Sweat must not get into a small electronics box worn on the wrist. Its moulded floor has four slots along the side walls, left by the tool, and each needs closing for good from inside. That makes 12,000 closures a year.

Datum: centre of a slot, at the floor's upper face, x toward the wall. The slot is 1.84 mm in x and 6.08 mm in y, with 0.34 mm corners. It narrows downward by 1° a side through a floor 1.1 mm thick. The wall's inner face is at x = 0.82 mm, with a 0.5 mm fillet at its foot. The slot runs on up the wall as a groove 0.1 mm deep. Above the floor there is room on the side away from the wall, except near one end of two slots. At one, a screw column 4.35 mm across at its foot stands at x = -2.43 mm, y = 4.95 mm; at the other, a boss 3.79 mm across stands at x = -2.43 mm, y = -4.95 mm.

The floor slides over a fixed plate with only 0.1 mm of clearance, so nothing may hang below. There is no load beyond handling.

A soft plug that is squeezed into the slot and bonded seals better than a hard one, so it is moulded in TPU. The body is 0.05 mm larger than the slot on each side and has the same 1° taper, which keeps the squeeze even through the depth. It is 1.1 mm long and ends flush with the floor's underside, clear of the plate. A 0.3 mm chamfer at the bottom helps it start.

A head 0.8 mm thick stops it from being pushed through and gives the adhesive a land. It overlaps the slot by 0.5 mm at both ends and on the side away from the wall. Toward the wall it is set back by 0.5 mm, because a full flange would run into the wall before it seated.

The head's two corners away from the wall are rounded to 1.4 mm. With 0.34 mm, as at the slot's own corners, the head would not seat beside the screw column: its corner would run 0.30 mm into the column. It would also touch the boss at the other slot, by 0.03 mm. At 1.4 mm they clear the column by 0.13 mm and the boss by 0.41 mm, and still overlap the slot's corners by 0.27 mm.

The mould parts at the underside of the head, so the body draws straight out along its taper.

CAD program (build123d, mm):

```python
"""Window plug. x and y are as in the brief; z counts from the box's own zero, so the floor's upper face is at z = 2.3."""

import math
from build123d import *

BOX = 46
BOX_HEIGHT = 18
LID_THICK = 1.2
LID_PLAY = 0.15
DRAFT = 1
WALL, FLOOR_Z, FLOOR = 1.5, 1.2, 1.1
BASE_LIFT = 0.1
LUG_LEAD = 0.3
LIP_X = 19.7
LIP_LENGTH = 5.7
LIP_Z = -0.1
FLOOR_ROUND = 0.5
SEAL_FLANGE = (0.5, 0.8)
SEAL_GRIP = 0.05
HEAD_ROUND = 1.4  # the head's corners away from the wall, which pass a screw column or a boss
FLOOR_TOP = FLOOR_Z + FLOOR
LID_Z = BOX_HEIGHT - LID_THICK


def inside_half(z):
    """Half the room in the tub at that height."""
    return BOX / 2 - WALL - (LID_Z - z) * math.tan(math.radians(DRAFT))


def lip_window(z):
    """The section, at that height, of the slot, which a blade of the mould forms down the wall and through the floor: its middle's x from the middle of the box, and its size."""
    lean = math.tan(math.radians(DRAFT))
    outer, inner = inside_half(z) + BASE_LIFT, LIP_X - LID_PLAY - (z - LIP_Z) * lean
    return (outer + inner) / 2, (outer - inner, LIP_LENGTH + 2 * (LID_PLAY + (z - LIP_Z) * lean), 2 * LID_PLAY + (z - LIP_Z) * lean)


width, length, corner = lip_window(FLOOR_TOP)[1]
with BuildPart() as plug:  # bonded into the slot, it shuts the floor against sweat; its head keeps clear of the wall
    with BuildSketch(Plane.XY.offset(FLOOR_TOP)):
        RectangleRounded(width + 2 * SEAL_GRIP, length + 2 * SEAL_GRIP, corner + SEAL_GRIP)
    extrude(amount=-FLOOR, taper=DRAFT)
    chamfer(plug.edges().group_by(Axis.Z)[0], LUG_LEAD)
    with BuildSketch(Plane.XY.offset(FLOOR_TOP)) as head:
        with Locations((-FLOOR_ROUND, 0)):
            Rectangle(width, length + 2 * SEAL_FLANGE[0])
        fillet(head.vertices().group_by(Axis.X)[-1], corner)
        fillet(head.vertices().group_by(Axis.X)[0], HEAD_ROUND)
    extrude(amount=SEAL_FLANGE[1])

result = plug.part
```
